Two discs of a small turntable must stay together when the rack above is lifted, yet turn freely. One fastener on the axis does this. Heights are from the lower disc's top face.

- Lower disc: 3.42 mm steel with a 5.1 mm hole. The fastener is fixed here for good.
- Upper disc: 0.91 mm sheet with a 7.8 mm hole, its underside at height 0.8. It turns, centred by balls, and needs about 0.5 mm of free play upward.
- A shelf that turns with the upper disc closes the space at height 5.08.
- The counter lies at −5.92.
- Pull along the axis: 40 N at most.
- Greased, indoors, no maintenance.
- 20,000 a year.

The fastener must clamp one disc and leave the other loose, so it is a shoulder rivet. The 7 mm shoulder stands on the lower disc and is 2.21 mm long: 0.8 mm gap, 0.91 mm sheet and 0.5 mm play. Upsetting the tail then squeezes only the lower disc. A plain rivet would clamp both.

The 12 mm head overlaps the 7.8 mm hole by 2.1 mm all round. It is 2 mm thick and ends at height 4.21, 0.87 mm under the shelf. Below, the 5 mm shank ends in a tail 7.5 mm across and 1.5 mm high, which stays 1 mm off the counter.

Strength is no issue: 40 N on 19.6 mm² is 2 MPa. The steel is therefore chosen for forming, a soft cold-heading grade, headed, tumbled and zinc plated. The head's upper edge has a 0.4 mm chamfer.

The model, in CadQuery:

```python
"""Centre rivet. Its shoulder stands on z = 0."""

import cadquery as cq

LOWER_T = 3.42
UPPER_T = 0.91
HUB_GAP = 0.8
RIVET_D = 5
SHOULDER_D = 7
RIVET_HEAD = 12
RIVET_HEAD_H = 2
RIVET_TAIL, RIVET_TAIL_H, RIVET_EDGE, RIVET_PLAY = 7.5, 1.5, 0.4, 0.5
SHOULDER = HUB_GAP + UPPER_T + RIVET_PLAY

result = (
    cq.Workplane("XY")
    .circle(SHOULDER_D / 2)
    .extrude(SHOULDER)
    .faces(">Z")
    .workplane()
    .circle(RIVET_HEAD / 2)
    .extrude(RIVET_HEAD_H)
    .faces(">Z")
    .edges()
    .chamfer(RIVET_EDGE)
    .faces("<Z")
    .workplane()
    .circle(RIVET_D / 2)
    .extrude(LOWER_T)
    .faces("<Z")
    .workplane()
    .circle(RIVET_TAIL / 2)
    .extrude(RIVET_TAIL_H)
)
```
